- Keeps stray light out of a spectrophotometer's monochromator and its beam splitter, and apart from each other.
- Datum: instrument's centre on the bench's top; x right, y back, mm.
- Monochromator: x 14 to 231, y -195 to -32, 64 high. Splitter: x -71 to 5, y -92 to 37, 60 high.
- Four beams pass at z = 38, through foam rings (30 outside, 20 inside, 4 thick, to be squeezed by nearly 30%). The rings sit on:
  - lens cells at x = -80.5, y = -66 and 10, facing right
  - the exit slit at x = 5, y = -66, facing right
  - the entrance slit at x = 41, y = -11, facing front
- M3 threads in the bench: (60,-206) (170,-206) (248,-60) (-40,47) (-40,-102).
- Room: x to 258, y from -216 at the bench and -203 at the top, 80 high; lamps of 50 W together stand behind y = -5, right of x = 15.
- 1,000 a year.

Two dark rooms with a wall between them are one moulding, but several sheet parts with seams to seal. At 1,000 a year the mould pays. Black glass-filled PBT keeps its shape beside the lamps.

Outer walls and roof are 3 mm thick, with 1° of draft and an open underside. The wall between the rooms is 1.5 mm at its foot and grows to 3.8 mm under the roof, as both rooms taper. The roof stands 69 mm high and clears the monochromator's parts by 2 mm.

At beam height each wall leaves about 2.85 mm for its 4 mm foam ring, a squeeze of about 29%. All four rings are met by moving the cover left and back. It is therefore lowered 2 mm to the right and front, then pushed on; lowered straight, it would drag the rings down.

The 12 mm ports are drilled afterwards, which saves slides in the mould. One pass at y = -66 opens both the left wall and the dividing wall. Five ears with 4 mm holes take the screws.

CAD program (build123d, mm):

```python
"""Optics cover."""

from build123d import *

UP = (Align.CENTER, Align.CENTER, Align.MIN)
CUT = Mode.SUBTRACT
WALL, DRAFT = 3, 1.5
RIM_Z = 50
CHASSIS_T = 3
DECK = RIM_Z + CHASSIS_T
BEAM_Z, BEAMS = 99, (-66, 10)
BENCH_T = 8
BENCH_Z = DECK + BENCH_T
BEAM_H = BEAM_Z - BENCH_Z
ENTRANCE = Vector(41, -11)
COVER_H, COVER_WALL, COVER_PORT = 69, 3, 12
COVER_ROOMS = [(7, 243, -201, -13.2), (-78.3, 11.5, -97, 42)]  # monochromator, beam splitter
COVER_EARS = [(60, -206), (170, -206), (248, -60), (-40, 47), (-40, -102)]
COVER_PORTS = [((COVER_ROOMS[1][0], y, BEAM_H), (1, 0, 0), depth) for y, depth in zip(BEAMS, (95, 9))]  # the first goes on to the exit slit
COVER_PORTS += [((ENTRANCE.X, COVER_ROOMS[0][3], BEAM_H), (0, -1, 0), 9)]


def rod(d, z0, z1, at=((0, 0),), mode=Mode.ADD):
    with Locations(*at), Locations((0, 0, z0)):
        Cylinder(d / 2, z1 - z0, align=UP, mode=mode)


def bore(d, z0, z1, at=((0, 0),)):
    rod(d, z0, z1, at, CUT)


def drafted(place, width, length, r, height, taper=DRAFT):
    with BuildPart() as pad:
        with BuildSketch(place):
            RectangleRounded(width, length, r) if r else Rectangle(width, length)
        extrude(amount=height, taper=taper)
    return pad.part


def cover_rooms(inset):
    return [drafted(Pos((x0 + x1) / 2, (y0 + y1) / 2), x1 - x0 - 2 * inset, y1 - y0 - 2 * inset, 5 - inset, COVER_H - inset, 1) for x0, x1, y0, y1 in COVER_ROOMS]


drilled = True

with BuildPart() as cover:
    add(cover_rooms(0))
    add([drafted(Pos(*p), 13, 13, 2, WALL) for p in COVER_EARS])
    add(cover_rooms(COVER_WALL), mode=CUT)
    bore(4, 0, WALL, COVER_EARS)
    if drilled:
        for at, along, depth in COVER_PORTS:
            bore(COVER_PORT, 0, depth, [Plane(at, z_dir=along).location])

result = cover.part
```
